Lower nose shell of a spraying drone. Datum: x from the centreline, y from the rotor centre (nose negative), z up from the underside.

- Box tubes, 25 × 50 high, enter from behind at x ±148, z 13. Another of this section lies across between them at y −195, z 13.
- Arm sockets pass both flanks at y −140 to −255, z 7 to 69.
- M6 bolts clamp vertically with 5 kN each: x ±153 at y −125, −165, −190; x ±100 and ±124 at y −195.
- Two 0.38 kg pumps hang at x ±56, y −190, on 40 × 74 patterns (M4).
- Flow meter: M4 at x ±28, y −132. Camera: M3 at x ±28, y −312, z 16.
- Circuit board inside: 106 × 46 screw pattern, y −258, z 10.
- Tank coupling: 26 hole at y −84, 3 thick. The tank's bevelled front corners need locating.
- Folded-arm clips: M4 in the flanks, y −116 and −134, z 52.
- Leads and plugs through the floor: M12 panel sockets at x ±60, y −128; 10 mm holes at x 108, y −128 and x 0, y −132; a 6 mm hole at x 0, y −312.
- 8 mm dowels above the floor are driven out downward at x ±112, y −195 and x ±153, y −177.5.
- A cover closes the top, with eight 2.9 mm thread-forming screws: x ±72 at y −339, x ±162 at y −226, x ±163 and ±48 at y −114.5. Hosed daily; 1,000 a year.

So many bosses, windows and seats in one shell call for injection moulding, and 1,000 a year carries the tool. PA6-GF30 is stiff enough to hang the pumps from a 3 mm wall.

It would creep under 5 kN bolts, so each bolt passes a 15 mm boss with a 10 mm bore for a steel sleeve. The sleeve carries the clamping force, and the nylon only locates it.

Thin ribs cross the floor both ways above the pumps. The cross ribs have 6 mm gaps, so that rinsing water reaches ten 4 mm weeps. Inside corners of the walls have a 1.5 mm radius, half the wall.

The flanks stand upright outside, where slides form them together with the socket windows. At the back, a ribbed lug holds the tank's coupling, and two ears stop the tank's bevelled corners with 0.3 mm of play. The rear cover-screw bosses are cored from behind to avoid thick plastic. At x ±163 plain cores would leave a film only 0.6 to 1.0 mm thick beside the box tubes' windows, too thin to fill reliably. So these two cores open into the windows over the windows' full height, z 13 to 63.4.

The part in build123d (millimetres):

```python
"""Front housing. Its underside, the brief's z 0, lies at z = 562 here."""

import functools
import math
from build123d import *

UP, DOWN = (0, 0, 1), (0, 0, -1)
ARM_ANGLE = 25
ARM_X, ARM_Y = 216.5, 231  # where the tube's axis leaves the socket
FRONT_Z = 600
BOX_H = 50
BOX_W = 25
SIDE_X = 148
BEAM_Y = 195
SOCKET_BOLTS = (165, 190)
BEAM_BOLTS = (100, 124)
BOLT_ASIDE = 5  # the side members' bolts stand outboard and leave a 10.5 mm way for the leads
BOLT_X = SIDE_X + BOLT_ASIDE
LIMITER_D, LIMITER_BOSS = 10, 15  # steel sleeves carry the ring bolts' 5 kN through the nylon
DOWEL_X = sum(BEAM_BOLTS) / 2
STUB_Y = sum(SOCKET_BOLTS) / 2
CHEEK = 6
SOCKET_HALF = BOX_H / 2 + CHEEK
REAR_Z = FRONT_Z + BOX_H / 2 + SOCKET_HALF
EAR_OUT = 27
EAR_BASE = (171, 140)
WALL = 3
DRAFT = 1.5
WALL_FILLET = WALL / 2
RIB_FILLET = 0.6
FLOOR_Z, FLANK_X = 562, 168
FRONT_BACK, FRONT_RIM, RIM_KNEE, RIM_SLOPE = -108, 644, -219, 0.52
NOSE_TIP, NOSE_CORNER, NOSE_CHIN = -369, (118, -334), -332
CHIN_HALF, CHIN_Y, CHIN_Z = 54, -298, 578
VENT_FROM, VENT_TOP, VENT_SLOTS, VENT_PITCH = 62, 624, 4, 12
REAR_FRONT, REAR_RIM = 84, REAR_Z + SOCKET_HALF
WELL_X = 119.5
TANK_PLAY = 0.3
BROW_HALF = 36
BROW_Z = 591
NOSE_SCREWS = ((72, -339), (162, -226), (163, -114.5), (48, -114.5))
BOSS_D = 7
PILOT = 2.5
SCREW_HOLE = 3.4
CLIP_YS = (-125, 117)
CLIP_DROP = 42
CLIP_SCREW = 9
INSERT_D = 5
WEEP_D = 4
FRONT_WEEPS = ((110, -262), (66, -296), (96, -117), (76, -117), (21, -117))
LIMBER_XS, LIMBER_W, PUNCH_HOLE = (-112, -57, 0, 57, 112), 6, 8.5  # gaps in the nose's cross ribs, and the holes through which the dowels are driven out
BOARD_HOLES = (53, 23)
BOARD_PLACES = ((-258, 572), (243, 636))
SHOULDER_Z = FRONT_Z + BOX_H / 2
TANK_FRONT = -104
TANK_BACK = 81
TANK_X = 131
TANK_CHAMFER = 22
OUTLET_Y = -84
LEG_YS = (-145, 115)
LEG_BOLT = 20
PUMP_X = 56
PUMP_Y = -190
PUMP_SCREW = (20, 37)
PUMP_PLUG = (60, -128)
INSERT_H = 6
PANEL_D = 12
COUPLING_HOLE = 26
COUPLING_LUG = (21, 17)
LUG_RIB = 19.5
METER_Y, METER_SCREW, CAMERA_Y, CAMERA_SCREW, GROMMETS = -132, 28, -312, 28, ((108, -128), (108, 194))


def sin(a):
    return math.sin(math.radians(a))


def cos(a):
    return math.cos(math.radians(a))


def tan(a):
    return math.tan(math.radians(a))


def rod(a, b, d, d_end=None):
    """A round bar from a to b, tapered if it has a second diameter."""
    a, b = Vector(a), Vector(b)
    at, length = Plane(a, z_dir=b - a), (b - a).length
    return Solid.make_cylinder(d / 2, length, at) if d_end is None else Solid.make_cone(d / 2, d_end / 2, length, at)


def post(x, y, root, tip, d, draft=1):
    """An upright boss or core pin, d across at its tip."""
    return rod((x, y, root), (x, y, tip), d + 2 * abs(tip - root) * tan(draft), d) if draft else rod((x, y, root), (x, y, tip), d)


def block(x0, x1, y0, y1, z0, z1):
    return Solid.make_box(x1 - x0, y1 - y0, z1 - z0, Plane((x0, y0, z0)))


def grown(outline, by):
    """An outline with every side moved outward."""
    turn = math.copysign(1, sum(a[0] * b[1] - b[0] * a[1] for a, b in zip(outline, outline[1:] + outline[:1])))
    out = []
    for a, p, b in zip(outline[-1:] + outline[:-1], outline, outline[1:] + outline[:1]):
        m, n = (Vector(v[1] - u[1], u[0] - v[0]).normalized() * turn for u, v in ((a, p), (p, b)))
        move = (m + n) * (by / (1 + m.dot(n)))
        out.append((p[0] + move.X, p[1] + move.Y))
    return out


def prism(outline, start, end, draft=0, at=Plane.XY):
    """An outline carried from start to end; it narrows on the way by the draft angle."""
    rings = [[at.from_local_coords((u, v, w)) for u, v in ring] for ring, w in ((outline, start), (grown(outline, -abs(end - start) * tan(draft)), end))]
    walls = [[rings[0][i - 1], rings[0][i], rings[1][i], rings[1][i - 1]] for i in range(len(outline))]
    return Solid(Shell([Face(Wire.make_polygon(corners)) for corners in rings + walls])).fix()


def oblong(x0, x1, y0, y1):
    return [(x0, y0), (x1, y0), (x1, y1), (x0, y1)]


def both_sides(half):
    """A whole outline from its half at x >= 0."""
    return half + [(-x, y) for x, y in reversed(half) if x]


def pairs(points):
    return [(side * x, y) for x, y in points for side in (1, -1)]


def corners(x, y):
    return [(x, y), (-x, y), (-x, -y), (x, -y)]


def facet(a, b, c, out):
    """A flat face through three points, which looks roughly toward out."""
    normal = (Vector(b) - Vector(a)).cross(Vector(c) - Vector(a)).normalized()
    return a, tuple(normal * math.copysign(1, normal.dot(Vector(out))))


def faceted(facets, inset=0):
    """The convex body inside flat faces (point, outward normal) and their mirror images, each moved in by inset."""
    body = block(-400, 400, -600, 600, 0, 1000)
    for point, normal in facets:
        for side in (1, -1) if abs(normal[0]) > 1e-9 else (1,):
            n = Vector(side * normal[0], normal[1], normal[2]).normalized()
            body = body.split(Plane(Vector(side * point[0], point[1], point[2]) - n * inset, z_dir=n), keep=Keep.BOTTOM)
    return body.solid()


def creases(body, inside=True, least=20):
    """The edges at which two faces meet in an inside corner, or in an outside one, by that many degrees."""
    sides = {}
    for face in body.faces():
        for edge in face.edges():
            sides.setdefault(edge, []).append((face.normal_at(edge @ 0.5), edge % 0.5))
    turns = {edge: (pair[0][0].get_angle(pair[1][0]), pair[0][0].cross(pair[1][0]).dot(pair[0][1])) for edge, pair in sides.items() if len(pair) == 2}
    return ShapeList(edge for edge, (angle, turn) in turns.items() if angle > least and (turn < 0) == inside)


def on_arm(s, n):
    """A point along and beside the rear left arm, in the aircraft's plan."""
    return ARM_X + s * cos(ARM_ANGLE) - n * sin(ARM_ANGLE), ARM_Y + s * sin(ARM_ANGLE) + n * cos(ARM_ANGLE)


def rim_z(y):
    return FRONT_RIM + max(0, RIM_KNEE - y) * RIM_SLOPE


def above_rim(lift=0):
    return prism([(y, rim_z(y) + lift) for y in (-420, RIM_KNEE, -40)] + [(-40, 900), (-420, 900)], -260, 260, at=Plane.YZ)


EAR_BACK = on_arm(0, EAR_OUT)[1]
FRONT_BOLTS = [*((BOLT_X, -y) for y in SOCKET_BOLTS), (BOLT_X, LEG_YS[0] + LEG_BOLT), *((x, -BEAM_Y) for x in BEAM_BOLTS)]
SOCKET_DOWELS = [(BOLT_X, STUB_Y), (DOWEL_X, BEAM_Y)]
CORNER_TOP, KNEE_TOP = (*NOSE_CORNER, rim_z(NOSE_CORNER[1])), (FLANK_X + 3, RIM_KNEE, FRONT_RIM)
FLOOR = ((0, 0, FLOOR_Z), (0, 0, -1))
NOSE_FACE = facet((0, NOSE_TIP, rim_z(NOSE_TIP)), CORNER_TOP, (0, NOSE_CHIN, FLOOR_Z), (0, -1, 0))
NOSE_CHEEK = facet(CORNER_TOP, KNEE_TOP, (124, -290, FLOOR_Z), (1, 0, 0))


def flank(inset):
    """The sides are upright outside, where slides form them, and drafted inside."""
    return (FLANK_X, 0, REAR_RIM), (cos(0.6), 0, -sin(0.6)) if inset else (1, 0, 0)


def recess(x0, x1, y0, y1, z0, z1, by):
    """A drafted opening in a housing's underside, grown by a wall."""
    return prism(grown(oblong(x0, x1, y0, y1), by + (z1 + by - z0) * tan(1)), z0, z1 + by, 1)


@functools.cache
def front_form(inset=0):
    back = ((0, FRONT_BACK, FRONT_RIM), (0, cos(DRAFT), -sin(DRAFT)))
    tub = [FLOOR, back, NOSE_FACE, NOSE_CHEEK, flank(inset), ((0, 0, 760), (0, 0, 1))]
    (px, py, pz), (nx, ny, nz) = NOSE_FACE
    brow = Vector(nx, ny, 0).normalized()
    vent = [FLOOR, ((0, py - nz * (VENT_TOP - pz) / ny, VENT_TOP), (brow.X, brow.Y, -tan(3))), NOSE_CHEEK, ((0, -260, 0), (0, 1, 0)), ((0, 0, 660), (0, 0, 1))]
    pads = faceted(vent, inset) - prism(grown(oblong(-VENT_FROM, VENT_FROM, -400, -200), inset + 2), FLOOR_Z - 10, 670, DRAFT)
    return faceted(tub, inset) + pads - recess(-CHIN_HALF, CHIN_HALF, -400, CHIN_Y, FLOOR_Z - 10, CHIN_Z, inset)


def board_screws(place):
    return [(x, place[0] + y) for x, y in corners(*BOARD_HOLES)]


def clip_screws(end):
    z = REAR_Z - CLIP_DROP if end == 0 else FRONT_Z + CLIP_DROP
    return [(CLIP_YS[end] + way * CLIP_SCREW, z) for way in (1, -1)]


def clip_holes(end, side):
    return [rod((side * (FLANK_X - 6), y, z), (side * (FLANK_X + 1), y, z), INSERT_D) for y, z in clip_screws(end)]


def socket_windows():
    return [block(*sorted((side * 125, side * 200)), -EAR_BACK - 0.4, -EAR_BASE[1] + 0.4, FRONT_Z - SOCKET_HALF, FRONT_Z + SOCKET_HALF + 0.4) for side in (1, -1)]


def member_windows(y0, y1):
    return [block(x - BOX_W / 2 - 0.3, x + BOX_W / 2 + 0.3, y0, y1, FRONT_Z - BOX_H / 2, SHOULDER_Z + 0.4) for x in (SIDE_X, -SIDE_X)]


def rib(x0, x1, y0, y1, top):
    return prism(oblong(x0, x1, y0, y1), FLOOR_Z + 1, top, 0.7)


UNIT_HOLES = [(side * PUMP_X + x, PUMP_Y + y) for side in (1, -1) for x, y in corners(*PUMP_SCREW)] + pairs([(METER_SCREW, METER_Y)])


def insert_holes():
    return [post(x, y, FLOOR_Z - 1, FLOOR_Z + INSERT_H + 0.5, INSERT_D, 0) for x, y in UNIT_HOLES]


def tank_ear(end, side):
    """Lies in the floor's plane before one of the tank's four bevelled corners. The tapered tank settles between them"""
    way, y, wall = ((1, TANK_BACK - 3, REAR_FRONT + 2.5), (-1, TANK_FRONT + 2, FRONT_BACK - 3.5))[end]
    reach = TANK_X - TANK_CHAMFER + way * y - 1.4 * tan(DRAFT) * (SHOULDER_Z - FLOOR_Z - WALL) + TANK_PLAY * math.sqrt(2)
    inner, outer = (WELL_X + 3.5, TANK_X - TANK_CHAMFER - 1)[end], TANK_X - 1
    outline = [(inner, wall), (inner, way * (reach - inner)), (outer, way * (reach - outer)), (outer + 6, way * (reach - outer)), (outer + 26, wall)]
    return prism([(side * x, y) for x, y in outline], FLOOR_Z + WALL, FLOOR_Z, DRAFT)


def camera_brow():
    """Its underside shades the camera, and its face runs out into the nose."""
    (px, py, pz), (nx, ny, nz) = NOSE_FACE
    z, out = BROW_Z + 6, Vector(nx, ny, 0).normalized()
    faces = [((0, 0, BROW_Z), DOWN), ((0, 0, BROW_Z + 20), UP), ((0, py - nz * (z - pz) / ny, z), (out.X, out.Y, -tan(2))), ((BROW_HALF, 0, BROW_Z), (1, 0, -tan(10)))]
    return faceted(faces) - faceted([NOSE_FACE], WALL / 2)


def behind_nose(edges):
    return edges.filter_by_position(Axis.Y, FRONT_BACK - WALL + 0.5, 0)


def cover_boss(x, y, top, root):
    return post(x, y, root, top, BOSS_D, 0.5)


def boss_flutes():
    """The bosses on the front housing's back wall are cored from behind. The outer two cores open into the box tubes' windows, as the film between would be too thin to fill."""
    x, y = NOSE_SCREWS[2]
    openings = [block(*sorted((side * (SIDE_X + BOX_W / 2), side * x)), y - 1.8, FRONT_BACK + 1, FRONT_Z - BOX_H / 2, SHOULDER_Z + 0.4) for side in (1, -1)]
    return openings + [prism([(x - 1.2, y - 1.8), (x + 1.2, y - 1.8), (x + 1.7, FRONT_BACK + 1), (x - 1.7, FRONT_BACK + 1)], FLOOR_Z + WALL, FRONT_RIM - 13.5) for x, y in pairs(NOSE_SCREWS[2:])]


member_z, socket_z = FRONT_Z - BOX_H / 2, FRONT_Z - SOCKET_HALF
with BuildPart() as housing:
    add(front_form())
    add([front_form(WALL), above_rim()], mode=Mode.SUBTRACT)
    fillet(creases(housing.part), WALL_FILLET)
    # Bosses and ribs
    inside = [post(x, y, FLOOR_Z + 1, member_z if y > -EAR_BASE[1] else socket_z, LIMITER_BOSS) for x, y in pairs(FRONT_BOLTS)]
    inside += [post(x, y, FLOOR_Z + 1, FLOOR_Z + INSERT_H + 2.5, INSERT_D + 4.5) for x, y in UNIT_HOLES]
    inside += [post(x, y, FLOOR_Z + 1, BOARD_PLACES[0][1], BOSS_D) for x, y in board_screws(BOARD_PLACES[0])]
    inside += [rib(x - 1, x + 1, -226, FRONT_BACK, member_z) for x in (-86, -28, 28, 86)]
    inside += [rib(x0 + LIMBER_W / 2, x1 - LIMBER_W / 2, y - 1, y + 1, socket_z - 1) for y in (-143, -178, -208, -246) for x0, x1 in zip((-175, *LIMBER_XS), (*LIMBER_XS, 175))]
    add([piece & front_form(WALL / 2) for piece in inside])
    fillet(creases(housing.part), RIB_FILLET)
    add([cover_boss(x, y, rim_z(y) + 20, floor) & front_form(WALL / 2) for spot, floor in zip(NOSE_SCREWS, (600, SHOULDER_Z, FLOOR_Z + 1, FLOOR_Z + 1)) for x, y in pairs([spot])])
    add(above_rim(), mode=Mode.SUBTRACT)
    # Sunk nose panel and the grooves of the two grilles
    panel = prism(both_sides([(VENT_FROM - 6, CHIN_Z - 20), (VENT_FROM - 5, VENT_TOP + 6), (102, VENT_TOP + 12), (104, 688), (0, 706)]), 250, 400, at=Plane.XZ)
    add(panel - faceted([NOSE_FACE], 0.9), mode=Mode.SUBTRACT)
    for x, _ in pairs((VENT_FROM + 13 + k * VENT_PITCH, 0) for k in range(VENT_SLOTS)):
        groove = prism([(x - 3.6, FLOOR_Z - 1), (x + 3.6, FLOOR_Z - 1), (x + 2.6, VENT_TOP - 10), (x - 2.6, VENT_TOP - 10)], 270, 400, at=Plane.XZ)
        add(groove - Pos(0, 1.3, -2) * front_form(), mode=Mode.SUBTRACT)
    add(camera_brow())
    # Ribbed lug for the tank's coupling, and the ears that locate the tank
    half, tip = COUPLING_LUG[0], OUTLET_Y + COUPLING_LUG[1]
    add([prism(both_sides([(half + 1, FRONT_BACK - 4), (half, tip)]), FLOOR_Z + WALL, FLOOR_Z, DRAFT), tank_ear(1, 1), tank_ear(1, -1)])
    fillet(behind_nose(creases(housing.part)).filter_by(Axis.X), WALL_FILLET)
    for x in (LUG_RIB, -LUG_RIB):
        web = prism([(FRONT_BACK - 3, FLOOR_Z + 1), (tip - 2, FLOOR_Z + 1), (tip - 2, FLOOR_Z + WALL + 1), (FRONT_BACK - 3, FLOOR_Z + 24)], x - 2, x + 2, at=Plane.YZ)
        add(web & prism([(x - 1.3, FRONT_BACK - 3), (x + 1.3, FRONT_BACK - 3), (x + 0.85, tip), (x - 0.85, tip)], FLOOR_Z, SHOULDER_Z))
    fillet([edge for edge in behind_nose(creases(housing.part)) if abs(abs(edge.center().X) - LUG_RIB) < 2], RIB_FILLET)
    # Windows for the sockets and the side members
    add(socket_windows(), mode=Mode.SUBTRACT)
    add(member_windows(-EAR_BASE[1] - 1, FRONT_BACK + 5), mode=Mode.SUBTRACT)
    for spots, d in ((pairs(FRONT_BOLTS), LIMITER_D), ([(0, OUTLET_Y)], COUPLING_HOLE), ([GROMMETS[0], (0, METER_Y)], 10), (pairs([PUMP_PLUG]), PANEL_D + 0.2), (pairs(FRONT_WEEPS), WEEP_D),
                     (pairs((x, -y) for x, y in SOCKET_DOWELS), PUNCH_HOLE)):
        add([post(x, y, FLOOR_Z - 1, member_z + 1, d, 0) for x, y in spots], mode=Mode.SUBTRACT)
    add(insert_holes(), mode=Mode.SUBTRACT)
    add([post(x, CAMERA_Y, CHIN_Z - 1, CHIN_Z + WALL + 1, 6 if x == 0 else SCREW_HOLE, 0) for x in (-CAMERA_SCREW, 0, CAMERA_SCREW)], mode=Mode.SUBTRACT)
    add([post(x, y, BOARD_PLACES[0][1], FLOOR_Z + 1.6, PILOT, 0) for x, y in board_screws(BOARD_PLACES[0])], mode=Mode.SUBTRACT)
    add([post(x, y, rim_z(y) + 3, rim_z(y) - depth, PILOT, 0) for spot, depth in zip(NOSE_SCREWS, (16, 14, 11.5, 11.5)) for x, y in pairs([spot])], mode=Mode.SUBTRACT)
    add(boss_flutes(), mode=Mode.SUBTRACT)
    add(clip_holes(0, 1) + clip_holes(0, -1), mode=Mode.SUBTRACT)

result = housing.part
```
